A control pedestal hangs beside a quilting machine on a short horizontal arm. This part joins the arm to the machine's side, and comes off when the machine is moved.

The datum is the arm's centre, seen from the side, with positions given as rearward and upward.

- Arm: 80 mm square steel tube, end on.
- Machine side: a vertical steel beam face, flat from 32 mm below to 68 mm above the datum. It starts 70 mm ahead of it.
- Threaded M8 holes in that face: (−25, 56), (25, 56), (58, −17) and (58, 18).
- Load: someone leaning on the pedestal, 300 N toward or away from the machine, 383 mm above the datum.
- 200 a year, indoors.

The screws sit above and behind the arm, because the beam leaves no room below it. A flat plate reaching from the arm to all four is enough, so I laser cut it from S235 with its holes.

It is 119 mm long and 118 mm high. It reaches 6 mm ahead of the arm and 7 mm below it, which gives the weld a ledge on those sides. The holes are 9 mm, for some play when the pedestal goes back on.

The thickness is 8 mm. A push away from the machine tips the plate about the lower edge of the beam's flat, 415 mm under the push and 88 mm under the upper screws. Those two share 1.4 kN. Over the 16 mm from screw to arm that bends the plate at about 27 MPa, counting only the 80 mm of its width that the arm holds. A push toward the machine is harder on it. The plate then tips about the upper edge of the flat, 315 mm under the push, and the two rear screws share 1.4 kN. With the push itself, the edge bears on the plate with 1.7 kN, 28 mm above the arm, which makes 56 MPa. The rear screws draw that force to one side, but even on half the arm's width it is 112 MPa, and S235 yields at 235 MPa. The corners are rounded to 5 mm, and the plate is powder coated after welding.

The part in build123d (millimetres):

```python
"""Pedestal flange.

y runs rearward from the machine's front and z up from the floor, so the arm's centre is at y = 70, z = 352.
The arm is welded to the face at x = 0, and the face at x = 8 lies on the beam.
"""

import math
from build123d import *

END_T = 8
PEDESTAL_Z = (305, 850)
PEDESTAL_BOLTS = [(45, 408), (95, 408), (128, 335), (128, 370)]
CLEAR = {3: 3.4, 4: 4.5, 5: 5.5, 6: 6.6, 8: 9, 10: 11}
X, Y, Z = Vector(1, 0, 0), Vector(0, 1, 0), Vector(0, 0, 1)


def prism(axis, sketch, start, end, mode=Mode.ADD):
    """Extrudes a sketch along an axis from start to end."""
    plane, way = {"x": (Plane.YZ, X), "y": (Plane.XZ, Y), "z": (Plane.XY, Z)}[axis]
    extrude(Pos(way * start) * (plane * sketch), abs(end - start), dir=way * math.copysign(1, end - start), mode=mode)


def bosses(axis, points, d, start, end, mode=Mode.ADD):
    with BuildSketch() as circles:
        with Locations(*points):
            Circle(d / 2)
    prism(axis, circles.sketch, start, end, mode)


def holes(axis, points, d, start, end):
    bosses(axis, points, d, start, end, Mode.SUBTRACT)


def rectangle(u0, u1, v0, v1, r=0):
    with BuildSketch() as face:
        with Locations(((u0 + u1) / 2, (v0 + v1) / 2)):
            RectangleRounded(abs(u1 - u0), abs(v1 - v0), r) if r else Rectangle(abs(u1 - u0), abs(v1 - v0))
    return face.sketch


with BuildPart() as part:
    prism("x", rectangle(24, 143, PEDESTAL_Z[0], 423, 5), 0, END_T)
    holes("x", PEDESTAL_BOLTS, CLEAR[8], 0, END_T)

result = part.part
```
